Each truck wheel bearing takes 18 of these, which makes 3.6 million a year. The roller runs between two cones with a common apex: an inner raceway at 9.395° to the bearing axis and a cup at 13°.

Measure from that apex along the inner raceway. A large rib, square to the raceway and 3.5 mm high, stands at 251.17 mm and takes the roller's end thrust. A small rib, 1 mm high, stands at 223.75 mm and must not be touched in service. At the foot of each is an undercut 1.6 mm wide and 0.25 mm deep, with 0.5 mm inside corners.

The worst load is 7 kN, 14 kN in blows, and 6% of it goes to the large rib. The roller spins at about 1,800 rpm in oil or grease. All 18 in a bearing have to share the load.

Half the angle between the two cones is 1.80°, so the roller measures 2 · 251.17 · sin 1.80° = 15.8 mm at the large end. A length of 27.1 mm leaves about 0.3 mm to the small rib.

The large end slides on its rib, so it is ground to a sphere. A radius of 251 mm would touch at the rib's foot, in the undercut. At 200.9 mm it touches 1.6 mm up, where an oil film can form. A recess 7 mm across and 0.6 mm deep leaves only an annulus to grind. The small end bears on nothing in service, so it stays flat.

Corners of 0.8 mm clear the 0.5 mm corners of the undercuts and suit cold heading from wire, the cheapest start for millions of pieces. The steel is 100Cr6, hardened through. The flank is drawn straight but ground with a slight crown against edge loads, and rollers are sorted within 0.002 mm to share the load.

CAD program (FreeCAD, mm):

```python
"""Roller."""

from math import asin, radians, sin, sqrt, tan

import FreeCAD as App
import Part
from FreeCAD import Vector

OVER_ROLLERS = 113  # diameter over the large ends
CUP_ANGLE = radians(13)
ROLLER_D = 15.8
ROLLER_L = 27.1
CORNER_R = 0.8
RECESS_D = 7  # in the large end
RECESS_DEPTH = 0.6
SLANT = OVER_ROLLERS / 2 / sin(CUP_ANGLE)
TAPER = asin(ROLLER_D / 2 / SLANT)
END_R = 0.8 * SLANT  # sphere of the large end
END_CENTRE = sqrt(END_R**2 - (ROLLER_D / 2) ** 2)


def roller_r(z):
    """Radius of a roller so far from its large end."""
    return ROLLER_D / 2 - z * tan(TAPER)


def dome(r):
    """Height of a roller's spherical end at the radius r."""
    return END_CENTRE - sqrt(END_R**2 - r**2)


rim = Vector(RECESS_D / 2, 0, dome(RECESS_D / 2))
edge = Vector(ROLLER_D / 2, 0, 0)
floor = rim.z + RECESS_DEPTH
middle = (rim.x + edge.x) / 2
outline = Part.makePolygon(
    [
        # the flank is ground with its crown, but drawn straight
        edge,
        Vector(roller_r(ROLLER_L), 0, ROLLER_L),
        Vector(0, 0, ROLLER_L),
        Vector(0, 0, floor),
        Vector(rim.x - RECESS_DEPTH, 0, floor),
        rim,
    ]
)
end = Part.Arc(rim, Vector(middle, 0, dome(middle)), edge).toShape()
profile = Part.Face(Part.Wire(outline.Edges + [end]))
roller = profile.revolve(Vector(0, 0, 0), Vector(0, 0, 1), 360)

# the two ends of the flank
corners = [
    e
    for e in roller.Edges
    if not e.Degenerated
    and isinstance(e.Curve, Part.Circle)
    and ROLLER_D / 3 < e.Curve.Radius < ROLLER_D
]
roller = roller.makeFillet(CORNER_R, corners)

result = roller
Part.show(result)
```
